This part joins an alumina insulator to a stainless shell, vacuum-tight, and takes up their different growth from -150 to 450 °C (7.5 against 17 ppm/K).

Measure from the underside of the insulator's collar, which rests on the part. The collar is 8.2 mm across. Below it the ceramic is 6.6 mm across as far as 7.5 mm, with a 0.2 mm radius in the corner under the collar. The shell offers a 9.5 mm seat from 7 to 9 mm, with a floor at 9 mm; above the seat it funnels out to 11.1 mm. Both joints are brazed with silver-copper in one furnace run, the stack standing on the seat's floor.

Air pressure pushes with 7 N, and a plug can add 27 N along the axis. Vacuum is outside, air inside. Yearly need: 2,000.

Kovar grows about 5.5 ppm/K, close to alumina, so the ceramic joint stays calm and the mismatch moves to the stainless end. There the seat opens 11.5e-6 × 430 × 9.5 = 0.047 mm more than a free lip at full bake. A wall of 0.35 mm lets the lip follow.

The land on the ceramic has a 6.7 mm bore and is 2.5 mm long. A 2.2 mm cone widens the tube to a 9.45 mm lip. Of this, 2 mm lies in the seat and 2.3 mm stays free to flex. Total length is 9 mm, from collar to floor.

I turn it from bar with both lands in one chucking, so that ceramic and shell end up on one axis. It is then annealed and nickel-plated for the filler. A 0.15 mm chamfer in the bore clears the ceramic's corner radius, and a 0.1 mm chamfer on the lip helps it into the seat.

CAD program (OpenSCAD, mm):

```openscad
// Transition sleeve. A thin tube that gives between the ceramic and the stainless shell; its lip follows the shell when hot or cold.
// Drawn upside down: z = 0 is the underside of the insulator's collar, and z runs toward the seat's floor.
// Stations (_AT) count from the shell's upper rim, 12.5 mm above the collar's underside.

$fn = 96;

BREAK = 0.1;
SEAT_D = 9.5;  // takes the transition sleeve
SEAT_AT = 19.5;
SEAT_L = 2;
FLOOR_AT = SEAT_AT + SEAT_L;
LAND_BORE = 6.7;  // takes the ceramic
COLLAR_AT = 10.5;
COLLAR_L = 2;
TRANSITION_AT = COLLAR_AT + COLLAR_L;
TRANSITION_L = FLOOR_AT - TRANSITION_AT;
TRANSITION_WALL = 0.35;
LAND_L = 2.5;
CONE_L = 2.2;
LAND_LEAD = 0.15;  // clears the root of the ceramic's collar
LIP_D = SEAT_D - 0.05;  // the stainless seat opens further in the furnace
LAND_D = LAND_BORE + 2 * TRANSITION_WALL;
LIP_BORE = LIP_D - 2 * TRANSITION_WALL;

// Outline of a round piece from [diameter, z] corners.
function half_section(corners) = [for (c = corners) [c[0] / 2, c[1]]];

module sleeve() {
    rotate_extrude()
        polygon(half_section([
            [LAND_BORE + 2 * LAND_LEAD, 0],
            [LAND_D, 0],
            [LAND_D, LAND_L],
            [LIP_D, LAND_L + CONE_L],
            [LIP_D, TRANSITION_L - BREAK],
            [LIP_D - 2 * BREAK, TRANSITION_L],
            [LIP_BORE, TRANSITION_L],
            [LIP_BORE, LAND_L + CONE_L],
            [LAND_BORE, LAND_L],
            [LAND_BORE, LAND_LEAD]
        ]));
}

sleeve();
```
